- Upper or lower edge member of a drone's wing spar. One pair per wing takes the bending as push and pull.
- y is the distance from the aircraft's centreline. The member runs between a root rib whose outer face is at y 113 and a tip rib whose inner face is at y 922. Its line sweeps back about 21°.
- It lies against the wing skin's inside, at the thickest part of the section, and against a 6 mm plywood web. Inboard of y 185 the upper skin rises into a root fillet, about 17 mm clear of the upper member at the root rib; there the member runs straight on, held by the web alone.
- The skins' inner faces are 51 mm apart at y 400 and 28 mm apart at the tip.
- Greatest bending: 93 N·m at y 400, in a 6 g turn. Outboard of that it falls faster than the depth does.
- Four ribs between the ends can be notched to let it pass.
- 600 a year.

Push and pull along one straight line is what straight-grained spruce does best for its weight, and it glues well to plywood. A sawn strip needs no tooling.

I choose 20 x 6 mm. At y 400 the two strips' centres are 45 mm apart, so 93 N·m becomes 2.1 kN in each. On 120 mm² that is 17 MPa, about half of what spruce carries in compression. The strip lies flat because depth is scarce: at the tip, two 6 mm strips still leave about 16 mm for the web. The skin is nearly flat at its thickest line, so a plain rectangular strip beds against it.

It runs unbroken for about 865 mm, and the ribs are notched instead. Both ends are mitred at 21° to meet the ribs squarely. The cuts are parallel, so the same piece fits above and below, left and right.

CAD program (FreeCAD, mm):

```python
"""Spar cap. Unbroken from the root rib to the tip rib, and mitred to both.

Drawn in its own axes: x runs outboard along it from the middle of its root end, y across its width, and z = 0 is at half its thickness.
"""

import math
import FreeCAD as App
import Part
from FreeCAD import Vector

BOND = 0.1
PLY_THIN, PLY, PLY_THICK = 4, 6, 9
ROOT_Y, TIP_Y = 105, 941
WING_ROOT, WING_TIP = (882, 1825, 66), (1349, 1740, 30)  # leading edge, trailing edge, thickness
SKIN = 1.2
WING_EDGE = SKIN + BOND  # half thickness of the trailing edge
FILLET_SPAN, FILLET_LEAD = 80, 6  # root fillet
RIBS = [(107, PLY), (215, PLY_THIN), (392, PLY_THICK), (569, PLY_THIN), (750, PLY_THIN), (922, 6)]  # inboard face and thickness
SPAR_AT = 0.27
SPAR_CAP = (20, 6)
Y = Vector(0, 1, 0)


def between(a, b, f):
    return tuple(u + (v - u) * f for u, v in zip(a, b))


def normal(surface, u, v):
    return (surface(u + 1e-4, v) - surface(u - 1e-4, v)).cross(surface(u, v + 0.05) - surface(u, v - 0.05)).normalize()


def inset(surface, u, v, depth, axis):
    """The point that lies depth under a surface, in the same section across axis."""
    out = normal(surface, u, v)
    flat = out - axis * out.dot(axis)
    return surface(u, v) - flat * (depth / flat.Length ** 2)


def naca(u):
    """Half thickness of a section 1 thick, at the fraction u of its chord."""
    return 5 * (0.2969 * math.sqrt(u) - 0.126 * u - 0.3516 * u ** 2 + 0.2843 * u ** 3 - 0.1036 * u ** 4)


def foil(section, s, edge):
    """Station and height at s, the signed root of the chord fraction."""
    lead, trail, thick = section
    return lead + (trail - lead) * s * s, math.copysign(thick * naca(s * s) + edge * s * s, s)


def foil_point(section_at, s, span, depth, edge):
    def surface(u, at):
        x, z = foil(section_at(at), u, edge)
        return Vector(x, at, z)
    return inset(surface, s, span, depth, Y)


def wing_section(y):
    lead, trail, thick = between(WING_ROOT, WING_TIP, (y - ROOT_Y) / (TIP_Y - ROOT_Y))
    fillet = max(1 - (y - ROOT_Y) / FILLET_SPAN, 0) ** 2.5
    return lead - FILLET_LEAD * fillet, trail, thick


PANEL_Y = ROOT_Y + FILLET_SPAN


def panel_line(s):
    """The ends of the straight line that runs along the inside of the panel's skin at s."""
    return [foil_point(wing_section, s, y, SKIN + BOND, WING_EDGE) for y in (PANEL_Y, TIP_Y)]


def panel_run(u):
    """The direction outboard along that line at the fraction u of the chord."""
    a, b = panel_line(math.sqrt(u))
    return (b - a).normalize()


def sweep_at(u):
    run = panel_run(u)
    return math.atan2(run.x, run.y)


SPAR_SWEEP = sweep_at(SPAR_AT)
CAP_FROM = sum(RIBS[0]) + 2 * BOND
CAP_LENGTH = round((RIBS[-1][0] - BOND - CAP_FROM) / panel_run(SPAR_AT).y, 1)

edges = [(-y * math.tan(SPAR_SWEEP), y) for y in (-SPAR_CAP[0] / 2, SPAR_CAP[0] / 2)]
outline = [(x + CAP_LENGTH, y) for x, y in edges] + edges[::-1]
points = [Vector(x, y, -SPAR_CAP[1] / 2) for x, y in outline]
cap = Part.Face(Part.makePolygon(points + points[:1])).extrude(Vector(0, 0, SPAR_CAP[1]))

result = cap
Part.show(result)
```
